The front of a fume enclosure is a folding window of two leaves. This is the upper one: it hangs from a fixed strip and carries the lower leaf.

Distances are down from the upper hinge line and sideways from the centre.

- The upper hinge line is at 0, the lower one at 347 mm.
- At both lines there are hinges at ±289 mm. Each is held by two M4 screws, 12 and 33 mm from its line, with 12 mm washers on the inside.
- A catch is held by one M4 screw at 46 mm, on the centre.
- Closed, the leaf rests on the edges of two side walls whose outer faces are 780 mm apart. It must cover both edges, but stay under 800 mm wide.
- The user must see the work through it.
- It is lifted by hand with a lower leaf of about 1.4 kg, so keep it under 3 kg.

A clear, flat part with nine holes is a job for cast acrylic sheet, drilled and routed to outline with no tooling.

The mass limit picks the thickness. At 780 × 346 mm, 8 mm sheet weighs 0.78 × 0.346 × 8 × 1.18 = 2.5 kg. In 10 mm it would be 3.2 kg, over the limit, and 6 mm would have only 42% of the stiffness.

The width of 780 mm brings the leaf flush with the outside of both walls. Top and bottom edges stop 0.5 mm short of the hinge lines, so neighbouring panes do not rub. The corners have a 2 mm radius to take off the sharp points.

The M4 holes are 4.5 mm, so that the screws pass through loosely. The outer ones lie 11.5 mm from the edge, about two and a half hole diameters, which keeps cracks from running out.

The part in OpenSCAD (millimetres):

```openscad
// Upper leaf.

$fn = 96;

SIDES = [-1, 1];
M4_HOLE = 4.5;
WIDTH = 780;
LEAF = 8;
HINGE_X = 289;
UPPER_H = 347;
FOLD_GAP = 0.5;
HINGE_SCREWS = [12, 33];
PULL_AT = 301;
CORNER_R = 2;

// A sash pane between two heights, with its hinges' screw holes.
module pane(y0, y1, hinge_rows, holes) {
    difference() {
        translate([0, (y0 + y1) / 2])
            offset(r = CORNER_R)
                square([WIDTH - 2 * CORNER_R, y1 - y0 - 2 * CORNER_R], center = true);
        for (s = SIDES, y = hinge_rows)
            translate([s * HINGE_X, y])
                circle(d = M4_HOLE);
        for (h = holes)
            translate([h[0], h[1]])
                circle(d = h[2]);
    }
}

linear_extrude(height = LEAF)
    pane(
        FOLD_GAP - UPPER_H,
        -FOLD_GAP,
        [for (s = HINGE_SCREWS) each [-s, s - UPPER_H]],
        [[0, PULL_AT - UPPER_H, M4_HOLE]]
    );
```
